Please design the end piece of an unmanned aircraft's tail, which carries the pusher motor's mounting cup. We need 10 a year.

Take the thrust axis and the cap's rear face as datum. The cup is 50 mm in diameter and goes in from behind, 33 mm deep. Its front rim is a ring of 44 mm bore, and leads must pass through that bore. It has four radial M3 holes at 45 degrees to the vertical, 28 mm ahead of the datum.

The tail cone ends 53 mm ahead of the datum in an oval 78 wide and 65 high, nearly centred on the axis, and the cap is glued to that end. The cone has a 4.3 mm locating hole on one side and a slot on the other, each 32 mm out and 1 mm below the axis. The outside must fair from that oval down to about 58 x 55 at the rear. The tailplanes' root fairings run on across the joint, out to 107 mm from the axis on each side, where they are 6 mm thick. The cap must carry them on to their trailing edges. The elevators turn 1 mm outside them.

The motor pushes forward with 60 N and twists with up to 2.5 N m. It flies in rain, and every gram this far aft upsets the balance.

The cap has to turn an oval cone into a round, square seat. I print it in PA12 powder with the seat's axis upright, so the bore comes out round; ten a year wouldn't pay for a mould.

The seat is 50.2 mm in diameter and 33 mm deep, with a chamfered mouth. It steps down to 44 mm, so thrust presses the cup's rim against a shoulder, and the screws needn't carry it. They take the torque: 2.5 N m at 25 mm radius is 100 N, or 25 N a screw. Each head sits in a 6.4 mm counterbore, 30 mm from the axis, leaving almost 5 mm of nylon under it.

Between seat and skin the cap is hollow. A 1.5 mm skin, a 1.5 mm collar round the cup, four 10 mm bosses and a 2 mm front flange remain, which saves weight at the tail. The last 20 mm stay solid, where the fairing closes to little more than 2 mm above and below the bore. Solid ends to the tailplanes' fairings would weigh nearly 20 g together, which is too much this far aft. They are hollowed from the front face to a 1 mm skin, which saves about 10 g. Two 4 mm pegs find the cone's hole and slot.

The cup's floor is open for the motor's leads and air, so rain gets in. Without a drain, up to 6 ml of it would collect in the cap's belly behind the front flange, 9 mm deep. Surface tension can hold about 7 mm of water above a 3 mm hole, so the drain is 6 mm wide. It goes through the bottom of the skin 47 mm ahead of the datum, just behind the flange, where the belly is lowest.

The part in CadQuery (millimetres):

```python
"""Tail cap, in the aircraft's frame: x to the right, y forward, z up. The thrust axis is at x = 0, z = 276, the cap's rear face at y = -1015."""

import math
import cadquery as cq

FAR = 2000
BOND = 0.2  # play on the diameter of the cup's seat
LEAD_IN = 0.5
NOSE_Y, NOSE_Z, TAIL_Y, THRUST_Z = 738, 233, -1015, 276
HULL = [(NOSE_Y, 0, NOSE_Z, NOSE_Z, NOSE_Z, 2, 2), (712, 44, 205, 274, 234, 2.1, 2.1), (665, 78, 185, 306, 235, 2.3, 2.3),
        (600, 107, 170, 333, 235, 2.5, 2.5), (450, 147, 157, 361, 234, 2.7, 2.5), (270, 170, 151, 374, 233, 2.8, 2.5),
        (130, 180, 150, 378, 231, 2.9, 2.5), (0, 184, 152, 376, 230, 2.9, 2.5), (-250, 176, 161, 363, 230, 2.8, 2.5),
        (-400, 162, 172, 354, 233, 2.6, 2.5), (-550, 137, 187, 344, 242, 2.4, 2.4), (-700, 102, 208, 332, 256, 2.1, 2.3),
        (-850, 66, 229, 318, 269, 2, 2.1), (-962, 39, 243, 308, 275, 2, 2), (-1030, 26, 250, 302, THRUST_Z, 2, 2)]
FLANGE = 1.2
FLANGE_WIDTH = 12
CAP_CUT = -962
PEG = (4, 4)
PEG_INSET = FLANGE_WIDTH / 2 + 0.6
EDGE = 1.6
ELEVATOR = ((116, -922, 264), (487, -1003, 210))
TAILPLANE = [((0, 197, 0), (0, -61, 0), 26), ((354, 139, 0), (410, -52, 0), 20), ((378, 134, 0), (423, -50, 0), 19)]
COLLAR = 1.5  # wall of the collar round the cup, and of the skin
M3_CLEAR = 3.4
CUP_D = 50
CUP_BORE = 44
CUP_LENGTH = 33
CUP_SCREW_Z = -28
DIAGONALS = (45, 135, 225, 315)
FAIRING_WALL, FAIRING_BACK = 1, 0.96  # skin of the tailplanes' fairings, and the share of their chord where the hollow ends
DRAIN_D, DRAIN_Y = 6, TAIL_Y + 47  # just behind the front flange, where the belly is lowest


def between(rows, at, scale):
    """The row at that first value, on a smooth curve through the rows that never overshoots them."""
    keys = [scale(r[0]) for r in rows]
    k = min(max(sum(key <= scale(at) for key in keys) - 1, 0), len(rows) - 2)
    step = keys[k + 1] - keys[k]
    t, out = (scale(at) - keys[k]) / step, []
    for column in list(zip(*rows))[1:]:
        rates = [(b - a) / (q - p) for a, b, p, q in zip(column, column[1:], keys, keys[1:])]
        slopes = [rates[0], *(2 * p * q / (p + q) if p * q > 0 else 0 for p, q in zip(rates, rates[1:])), rates[-1]]
        out.append((1 + 2 * t) * (1 - t) ** 2 * column[k] + t * t * (3 - 2 * t) * column[k + 1] + step * t * (1 - t) * ((1 - t) * slopes[k] - t * slopes[k + 1]))
    return out


def steps(a, b, count):
    return [a + (b - a) * k / count for k in range(count + 1)]


def rod(plane, d, start, end):
    """A cylinder along the plane's normal, between those two heights."""
    return cq.Workplane(plane).workplane(offset=start).circle(d / 2).extrude(end - start)


def oval_point(half, low, high, mid, full, angle):
    """x and z on a full oval, at an angle above its widest line."""
    c, s = math.cos(math.radians(angle)), math.sin(math.radians(angle))
    r = (abs(c) ** full + abs(s) ** full) ** (-1 / full)
    return half * r * c, mid + r * s * (high - mid if s > 0 else mid - low)


def ring(points):
    return cq.Wire.assembleEdges([cq.Edge.makeSpline(points, periodic=True, parameters=list(range(len(points) + 1)))])


def hull_row(y, inset=0):
    row, ahead, behind = (between(HULL, v, lambda u: math.sqrt(NOSE_Y - u)) for v in (y, y + 0.1, y - 0.1))
    shift = [inset * math.hypot(1, (a - b) / 0.2) for a, b in zip(ahead, behind)]
    return (row[0] - shift[0], row[1] + shift[1], row[2] - shift[2], *row[3:])


def hull_point(y, angle, inset=0):
    *size, above, below = hull_row(y, inset)
    x, z = oval_point(*size, above if angle % 360 < 180 else below, angle)
    return cq.Vector(x, y, z)


def hull_side(y, z, inset=0):
    """Half the fuselage's width at that height."""
    half, low, high, mid, above, below = hull_row(y, inset)
    rise, full = ((z - mid) / (high - mid), above) if z > mid else ((mid - z) / (mid - low), below)
    return half * max(1 - rise ** full, 0) ** (1 / full)


def hull_loft(stations, inset=0):
    """The fuselage's body through those stations, or the room that lies so far inside it."""
    return cq.Solid.makeLoft([ring([hull_point(y, a, inset) for a in range(180, 540, 12)]) for y in stations])


def foil_half(u, thick):
    """Half the thickness of a NACA four-digit section at that share of its chord."""
    return 5 * (thick - 0.3 * EDGE) * (0.2969 * math.sqrt(u) - 0.126 * u - 0.3516 * u ** 2 + 0.2843 * u ** 3 - 0.1036 * u ** 4) + u * EDGE / 2


def foil(nose, tail, thick, back=1, count=12):
    """An airfoil's points, from the upper trailing edge round the nose, as far back as that share of the chord."""
    nose, chord, points = cq.Vector(nose), cq.Vector(tail) - cq.Vector(nose), []
    for s in steps(1, -1, 2 * count):
        u = back * s * s
        points.append(nose + chord * u + cq.Vector(0, 0, math.copysign(foil_half(u, thick), s)))
    return points


def foil_wire(points):
    return cq.Wire.assembleEdges([cq.Edge.makeSpline(points, parameters=list(range(len(points)))), cq.Edge.makeLine(points[-1], points[0])])


def loft_sides(wires, ruled=False):
    """The four-edged faces of a loft, without its ends."""
    return [face for face in cq.Solid.makeLoft(wires, ruled).Faces() if len(face.Edges()) == 4]


def hinge_frame(start, end):
    way = cq.Vector(end) - cq.Vector(start)
    return cq.Plane(start, way, way.cross(cq.Vector(0, 1, 0)))


TAIL = hinge_frame(*ELEVATOR)


def tail_section(back=1):
    return [TAIL.toWorldCoords(p) for p in foil(*TAILPLANE[0], back=back)]


def tail_fillet(wall=0, back=1):
    """The blend from the tailplane's root section into the fuselage. Its footprint runs between the y of reach, round the angles of centre, spread degrees up and down."""
    reach, centre, spread = (-660, -1004), (6, 0), (42, 36)
    grid = []
    for s, start in zip(steps(1, -1, 24), tail_section(back)):
        u = back * s * s
        width = 2.6 * math.sqrt(u) * (1 - u) * (1 + 0.6 * u) / 1.2 + 0.08 * u
        angle = centre[0] + (centre[1] - centre[0]) * u + width * (spread[0] if s > 0 else -spread[1])
        foot = hull_point(reach[0] + (reach[1] - reach[0]) * u, angle, 1)
        y, z = start.y + 0.42 * (foot.y - start.y), start.z + 0.15 * (foot.z - start.z)
        knee = cq.Vector(hull_side(y, z) + 1, y, z)
        grid.append([start * (1 - t) ** 2 + knee * (2 * t * (1 - t)) + foot * (t * t) for t in steps(0, 1, 6)])

    if wall:
        near = lambda rows, i, j: rows[min(max(i, 0), 24)][min(max(j, 0), 6)]
        outer = grid
        grid = [[p - (near(outer, i + 1, j) - near(outer, i - 1, j)).cross(near(outer, i, j + 1) - near(outer, i, j - 1)).normalized() * wall
                 for j, p in enumerate(line)] for i, line in enumerate(outer)]
        root = tail_section()
        normal = (root[12] - root[0]).cross(root[18] - root[6]).normalized()
        for line in grid:
            line[0] = line[0] - normal * normal.dot(line[0] - root[0])
    wires = [foil_wire(points) for points in zip(*grid)]
    buried = foil_wire([cq.Vector(16, line[-1].y, 0.6 * hull_row(line[-1].y)[3] + 0.4 * line[-1].z) for line in grid])
    faces = [cq.Face.makeFromWires(wires[0]), *loft_sides(wires), *loft_sides([wires[-1], buried], True), cq.Face.makeFromWires(buried)]
    return cq.Solid.makeSolid(cq.Shell.makeShell(faces)).fix()


PUSHER = cq.Plane((0, TAIL_Y, THRUST_Z), (1, 0, 0), (0, -1, 0))  # z aft, y up
CUP_SCREW_AT = []
for a in DIAGONALS:
    c, s = math.cos(math.radians(a)), math.sin(math.radians(a))
    CUP_SCREW_AT.append(cq.Plane(PUSHER.toWorldCoords(((CUP_D / 2 + 5) * c, (CUP_D / 2 + 5) * s, CUP_SCREW_Z)), (0, 1, 0), (c, 0, s)))

length = NOSE_Y - HULL[-1][0]
first = math.asin(math.sqrt(0.5 / length))
hull = hull_loft([NOSE_Y - length * math.sin(t) ** 2 for t in steps(first, math.pi / 2, 44)])  # close together at nose and tail

# in the end of the tailplane's fairing, open at the front face
hollow = (
    cq.Workplane(obj=tail_fillet(wall=FAIRING_WALL, back=FAIRING_BACK))
    .intersect(cq.Workplane(origin=(0, TAIL_Y, 0)).box(2 * FAR, CAP_CUT + 1 - TAIL_Y, 2 * FAR, centered=(True, False, True)))
    # the body's skin and the fairing's outer end stay
    .cut(cq.Workplane(obj=hull))
    .cut(cq.Workplane(TAIL).center((9 - FAIRING_WALL) / 2, 70).box(9 + FAIRING_WALL, 280, 50))
)

peg_at = cq.Plane(hull_point(CAP_CUT, 0, PEG_INSET), (1, 0, 0), (0, 1, 0))
half = (
    cq.Workplane(obj=hull)
    .union(cq.Workplane(obj=tail_fillet()))
    .intersect(cq.Workplane(origin=(0, TAIL_Y, 0)).box(FAR, CAP_CUT - TAIL_Y, 2 * FAR, centered=(False, False, True)))
    .cut(hollow)
    .union(rod(peg_at, PEG[0], -FLANGE / 2, PEG[1]))
)

# round the cup's seat and its four screws
room = cq.Workplane(obj=hull_loft(steps(TAIL_Y + 20, CAP_CUT - 2, 3), COLLAR))
room = room.cut(rod(PUSHER, CUP_D + BOND + 2 * COLLAR, -CUP_LENGTH - 2, 0))
for at in CUP_SCREW_AT:
    room = room.cut(rod(at, 10, -8, 12))

# The lead-in chamfer of the cup's seat
mouth = cq.Solid.makeCone(
    (CUP_D + BOND) / 2 + LEAD_IN + 0.1, (CUP_D + BOND) / 2 - 0.1, LEAD_IN + 0.2,
    cq.Vector(0, TAIL_Y - 0.1, THRUST_Z), cq.Vector(0, 1, 0),
)

result = (
    half.mirror("YZ", union=True)
    .cut(room)
    .cut(rod(PUSHER, CUP_D + BOND, -CUP_LENGTH, 1))
    .cut(rod(PUSHER, CUP_BORE, -60, 0))
    .cut(cq.Workplane(obj=mouth))
    .cut(cq.Workplane(origin=(0, DRAIN_Y, THRUST_Z)).circle(DRAIN_D / 2).extrude(-40))  # rain leaves here
)
for at in CUP_SCREW_AT:
    result = result.cut(rod(at, 6.4, 0, 12)).cut(rod(at, M3_CLEAR, -8, 1))
```
